Six coils surround the rotor of a small servo motor, each on its own tooth. Design the sheet that forms these teeth; 64 make a pack 32 mm long, and 384,000 are needed a year. Radii are from the motor's axis.

- Rotor: 32 across, four poles, 3000 rpm, so the field alternates at 100 Hz. It needs 0.5 of clearance all round.
- Coils come ready wound on formers with an opening of 10.2, and must go on from outside. A former's inner face, 20 wide, lies at radius 18.1, its outer face at 25.4.
- Yoke ring: six seats every 60°, 10.15 wide, floors at radius 27. The teeth slide in along the axis and must meet the floors with as little air as possible.
- The bore has to stay round while the coils are pushed on.
- Torque ripple from the gaps between teeth should be small.

Coils that go on from outside need teeth with parallel sides and no heads at their outer ends. So the teeth are joined at the bore instead, and the six come as one star, stamped from 0.5 mm M400-50A with bonding varnish.

The bore is 33, which gives the rotor its 0.5 mm. Round it a hexagon with flats at 18 forms the pole shoes and the stops for the formers. Between neighbouring shoes a 3 mm notch leaves a bridge of only 0.6. The bridge saturates, so little flux leaks past the rotor, yet it keeps the bore in one piece and softens the step from tooth to tooth. Six loose teeth would each need their own alignment.

The teeth are 10 wide, and their tips reach 26.98, so 0.02 is left at the seat's floor. Tip corners rounded by 0.5 keep clear of the seats' corners.

The model, in CadQuery:

```python
"""Star lamination. Six teeth, joined at the bore by thin bridges."""

import cadquery as cq

SHEET = 0.5
TEETH = 6
STATOR_BORE = 33
TOOTH_W = 10
SHOE_FLAT = 18
TOOTH_TIP = 27
TIP_PLAY = 0.02  # the star slides into the yoke; resin fills this play, and the shrunk housing takes up half of it
NOTCH_W, BRIDGE = 3, 0.6

shoes = (
    cq.Workplane("XY")
    .polygon(TEETH, 2 * SHOE_FLAT, circumscribed=True)
    .extrude(SHEET)
)

tooth = (
    cq.Workplane("XY")
    .box(TOOTH_TIP / 2, TOOTH_W, SHEET, centered=(False, True, False))
    .edges("|Z")
    .fillet(0.5)
    .translate((-TOOTH_TIP / 2, 0, 0))
    .val()
)
teeth = (
    cq.Workplane("XY")
    .polarArray(TOOTH_TIP - TIP_PLAY, 0, 360, TEETH)
    .eachpoint(lambda loc: tooth.moved(loc))
)

notch = (
    cq.Workplane("XY")
    .box(5, NOTCH_W, SHEET, centered=(False, True, False))
    .edges("|Z")
    .fillet(0.5)
    .val()
)
notches = (
    cq.Workplane("XY")
    .polarArray(STATOR_BORE / 2 + BRIDGE, 30, 360, TEETH)
    .eachpoint(lambda loc: notch.moved(loc))
)

bore = cq.Workplane("XY").circle(STATOR_BORE / 2).extrude(SHEET)

result = shoes.union(teeth).cut(notches).cut(bore)
```
